- A pump's crankshaft has two drive ends, and only one carries a pulley. This piece covers the other, which turns at 940 rpm, so that nobody can touch it.
- Datum: the outer face of the bearing cover it sits on, centred on the shaft.
- The cover has a round hub there, Ø55.6 mm with a 1 mm fillet at its foot, and 6 mm high.
- The shaft is Ø30 mm up to 12 mm from the face, then Ø25 mm to its end at 54 mm.
- Four M6 screws on 62 × 62 mm already hold the cover and can hold this piece too. Their washers are Ø12 mm.
- It stands outdoors, is hosed down and gets knocked.
- 3,000 a year.

A closed cup over the shaft, held by screws that are there anyway, needs no fixings of its own. I deep-draw it from 0.91 mm DC01 steel, trim and pierce the flange, and chrome it against the weather.

The inside is 61 mm deep, which leaves 7 mm beyond the shaft's end. It tapers from 42 to 35 mm across, so it comes off the punch easily and still clears the 25 mm shaft by over 5 mm all round.

At the foot a wider step, 58 mm across and 8 mm high, goes over the cover's hub. The bends at the flange and where the step meets the narrow cup have radii of 2 mm outside and 2.91 mm inside, so that the sheet can flow into the draw. The other two, round the step's outer rim and round the closed end, bend the other way and have radii of 2 mm inside and 2.91 mm outside, since the sheet would tear over a sharp punch there.

The flange is 76 mm square and has four 6.6 mm holes.

The part in OpenSCAD (millimetres):

```openscad
// Shaft protector.

$fn = 96;

M6_CLEAR = 6.6;
COVER_GRID = 62;
GUARD_T = 0.91;
GUARD_FLANGE = 76;
GUARD_STEP = 58;
GUARD_STEP_H = 8;
GUARD_ROOT = 42;
GUARD_TIP = 35;
GUARD_H = 61;
GUARD_R = 2;
COVER_SCREWS = [for (s = [-1, 1], t = [-1, 1]) [s * COVER_GRID / 2, t * COVER_GRID / 2]];
eps = 0.1;

module round_outer(r) {
    offset(r = r) offset(delta = -r) children();
}

module round_inner(r) {
    offset(r = -r) offset(delta = r) children();
}

// The shaft protector's inside (t = 0) or outside (t = its thickness), on a wide flange.
module guard_form(t) {
    root = [GUARD_STEP / 2 + t, t];
    step = [GUARD_STEP / 2 - 1 + t, GUARD_STEP_H + t];
    neck = [GUARD_ROOT / 2 + t, GUARD_STEP_H + t];
    tip = [GUARD_TIP / 2 + t, GUARD_H + t];

    rotate_extrude($fn = 192)
        intersection() {
            round_inner(GUARD_R + GUARD_T - t)
                round_outer(GUARD_R + t) // the punch's own corners: sharp ones would tear the sheet
                    // both halves, so that the rounding leaves the axis alone
                    for (side = [0, 1])
                        mirror([side, 0])
                            polygon([
                                [0, -10], [GUARD_FLANGE, -10], [GUARD_FLANGE, t],
                                root, step, neck, tip, [0, GUARD_H + t]
                            ]);
            translate([0, -GUARD_H])
                square([2 * GUARD_FLANGE, 3 * GUARD_H]);
        }
}

module blank() {
    translate([0, 0, -eps])
        linear_extrude(2 * GUARD_H + eps)
            difference() {
                round_outer(5)
                    square(GUARD_FLANGE, center = true);
                for (p = COVER_SCREWS)
                    translate(p)
                        circle(d = M6_CLEAR);
            }
}

module guard() {
    difference() {
        intersection() {
            blank();
            guard_form(GUARD_T);
        }
        guard_form(0);
    }
}

guard();
```
